Three 1.2 mm wires lie side by side where they leave a small servo through an opening 5.0 mm wide and 2.6 high in a wall 0.95 mm thick. The part wanted here closes that opening against dust, keeps the wires from bending sharply at the edge and passes a 20 N tug on the lead to the wall. The opening is split along its top edge, so the part can be laid in before the case is closed. Measured from the opening's centre, there is room 9.5 mm wide and 3.6 high inside the wall, for 3 mm inward; outside, it may reach 10 mm from the wall. It lives in a model aircraft, with vibration and sun. Yearly need: 20,000.

It has to be soft enough to seal and bend, so I mould it in TPE. The neck in the wall is 5.3 x 3.0 mm, larger than the opening. Closing the case squeezes it to 2.6 mm high, which takes up the 0.1 mm of play round the wires and presses about a fifth out of its walls. That seals the opening and grips the lead.

Only this squeeze holds the wires in the sleeve, so the 20 N tug has to be tested. To pass it on to the wall there is a flange behind it, 8.6 mm wide and 1.55 thick, which overlaps the opening by 1.8 mm on each side. Outside, a 7.2 mm wide shoulder keeps the sleeve from being pushed in, followed by a groove and a collar.

The nose tapers over 4.6 mm, so it gets more flexible toward its end and spreads the bend of the wires. The sleeve ends 7.3 mm from the wall. The wires share one slot, 3.7 x 1.3 mm, with a flared mouth at the nose.

The model, in build123d:

```python
"""Cable sleeve. x runs outward along the wires, and the wall stands from x = 19.3 to 20.25; y = z = 0 is the opening's centre, z up."""

import functools
from build123d import *

LEAD_IN = 0.2  # length of the slot's flared mouth at the nose
SLEEVE_FLANGE = (17.7, 19.25, 8.6, 3.3)  # inside the case: it takes a pull on the lead
SLEEVE_NECK = (19.25, 20.3, 5.3, 3.0)  # the opening squeezes its wall by a fifth, onto the wires
SLEEVE_SHOULDER = (20.3, 21.2, 7.2, 3.3)
SLEEVE_GROOVE = (21.2, 21.7, 6.4, 2.7)
SLEEVE_COLLAR = (21.7, 22.9, 7.2, 3.8)
SLEEVE_NOSE = (22.9, 27.5, 5.6, 3.0)
SLEEVE_TAPER, SLEEVE_R, COLLAR_EDGE_R = 3.0, 0.7, 0.25
WIRE_D = 1.2
WIRE_PLAY = 0.1  # in the sleeve, until the opening squeezes it


def wire_way():
    """The slot through the sleeve for the three wires, with a lead-in at the nose."""
    with BuildPart() as way:
        with BuildSketch(Plane.YZ.offset(SLEEVE_FLANGE[0])):
            SlotOverall(3 * WIRE_D + WIRE_PLAY, WIRE_D + WIRE_PLAY)
        extrude(amount=SLEEVE_NOSE[1] - LEAD_IN - SLEEVE_FLANGE[0])
        extrude(way.faces().sort_by(Axis.X)[-1], amount=LEAD_IN, taper=-30)
    return way.part


@functools.cache
def make_cable_sleeve():
    with BuildPart() as sleeve:
        for step in (SLEEVE_COLLAR, SLEEVE_FLANGE, SLEEVE_NECK, SLEEVE_SHOULDER, SLEEVE_GROOVE, SLEEVE_NOSE):
            start, end, width, height = step
            with BuildSketch(Plane.YZ.offset(start)):
                RectangleRounded(width, height, SLEEVE_R)
            extrude(amount=end - start, taper=SLEEVE_TAPER if step is SLEEVE_NOSE else 0)
            if step is SLEEVE_COLLAR:
                fillet(sleeve.faces().filter_by(Axis.X).edges(), COLLAR_EDGE_R)
        add(wire_way(), mode=Mode.SUBTRACT)
    return sleeve.part


result = make_cable_sleeve()
```
